Liquid from a column passes through this part while a UV beam crosses it sideways.

- Datum: rear face of the front plate that carries it, by one M3 screw at the plate's centre. The beam crosses 33 mm behind that face, level with the screw.
- Room: a pocket 26 mm wide, 68 mm high and 47.5 mm deep, its centre 1.5 mm towards the lamp.
- Windows: silica, 10.8 x 2 mm, each on a 0.5 mm gasket with a 5 mm hole, held by a hollow M12 x 1 screw 6 mm long.
- A filter holder 3 mm thick lies on the lamp side, on one M3 screw 11 mm in front of the beam.
- Two flat-bottomed 1/4-28 fittings for 1.6 mm tube.
- At most 0.1 ml in the beam; air must clear itself; 3 bar.
- 300 a year.

Volume and air settle the inside. A 5 mm bore through a 3 mm land, plus two 0.5 mm gaskets, gives a 4 mm path and 79 µl. The ports stand above and below on the same axis, so flow from the bottom lifts bubbles out through 1.5 mm channels.

Each side stacks gasket, window and screw, 8.5 mm. With the land that makes the cell 20 mm wide, which leaves 4.5 mm beside it for the filter holder.

The port faces lie 15 mm from the beam. A port is 7.5 mm deep and the window thread reaches 6 mm out, so at least 1.5 mm of wall remains between them.

A stalk 8 mm high reaches forward to the plate and takes its M3 screw. The filter holder's screw enters the side of the round body behind it.

Black acetal resists buffer and swallows stray light. It is milled from both sides, then from above and below; last, the stalk's end is drilled and tapped from the front.

The model, in build123d:

```python
"""Flow cell."""

from build123d import *

HANG = (Align.CENTER, Align.CENTER, Align.MAX)
CUT = Mode.SUBTRACT
FRONT = Rot(90, 0, 0)
DOWN = Rot(180, 0, 0)
LEFT = Rot(0, -90, 0)
PITCH = {3: 0.5, 4: 0.7, 5: 0.8, 6: 1, 8: 1.25, 12: 1.75}  # ISO metric coarse
PORT = 6.35
PORT_CORE = 5.5
PORT_DEEP = 6
PORT_FLOOR = 7.5
LIGHT_Y = 33  # the beam behind the front plate's rear face
CELL_W, CELL_R, CELL_BACK, CELL_STALK, CELL_FLAT = 20, 17.5, 12, 8, 15
CELL_BORE = 5
CELL_LAND = 3
CELL_CHANNEL = 1.5
RETAINER_D, RETAINER_L = 12, 6
FILTER_R = 11
CELL_THREAD = 8
CELL_FACES = [Pos(s * CELL_W / 2, LIGHT_Y, 0) * Rot(0, s * 90, 0) for s in (-1, 1)]
CELL_TAPS = [Pos(0, 0, 0) * FRONT, Pos(-CELL_W / 2, LIGHT_Y - FILTER_R, 0) * LEFT]  # for the plate, for the filter slide
CELL_PORTS = [Pos(0, LIGHT_Y, CELL_FLAT), Pos(0, LIGHT_Y, -CELL_FLAT) * DOWN]  # out at the crown, in at the bottom: the flow carries air out of the beam


def bore(places, d, depth):
    """Plain holes, going down the z axis of each place."""
    with Locations(*places):
        Cylinder(d / 2, depth, align=HANG, mode=CUT)


def tapped(places, d, depth, pitch=None):
    """Blind tapped holes; the core hole runs three pitches further."""
    pitch = pitch or PITCH[d]
    bore(places, d, depth)
    bore(places, round(d - pitch, 1), depth + 3 * pitch)


def ported(places):
    bore(places, PORT, PORT_DEEP)
    bore(places, PORT_CORE, PORT_FLOOR)


with BuildPart() as cell:
    with BuildSketch(Plane.YZ) as outline:
        with Locations((LIGHT_Y, 0)):
            Circle(CELL_R)
            Rectangle(2 * CELL_R, 2 * CELL_FLAT, mode=Mode.INTERSECT)
        with Locations((LIGHT_Y + CELL_BACK + 5, 0)):
            Rectangle(10, 3 * CELL_R, mode=CUT)
        Rectangle(LIGHT_Y, CELL_STALK, align=(Align.MIN, Align.CENTER))
        fillet(outline.vertices().group_by(Axis.X)[1], 3.1)
    extrude(amount=CELL_W / 2, both=True)
    bore(CELL_FACES, RETAINER_D, RETAINER_L + 0.5)  # M12 x 1
    bore(CELL_FACES, RETAINER_D - 1, (CELL_W - CELL_LAND) / 2)
    bore(CELL_FACES[:1], CELL_BORE, CELL_W)
    ported(CELL_PORTS)
    bore(CELL_PORTS, CELL_CHANNEL, CELL_FLAT)
    tapped(CELL_TAPS, 3, CELL_THREAD)

result = cell.part
```
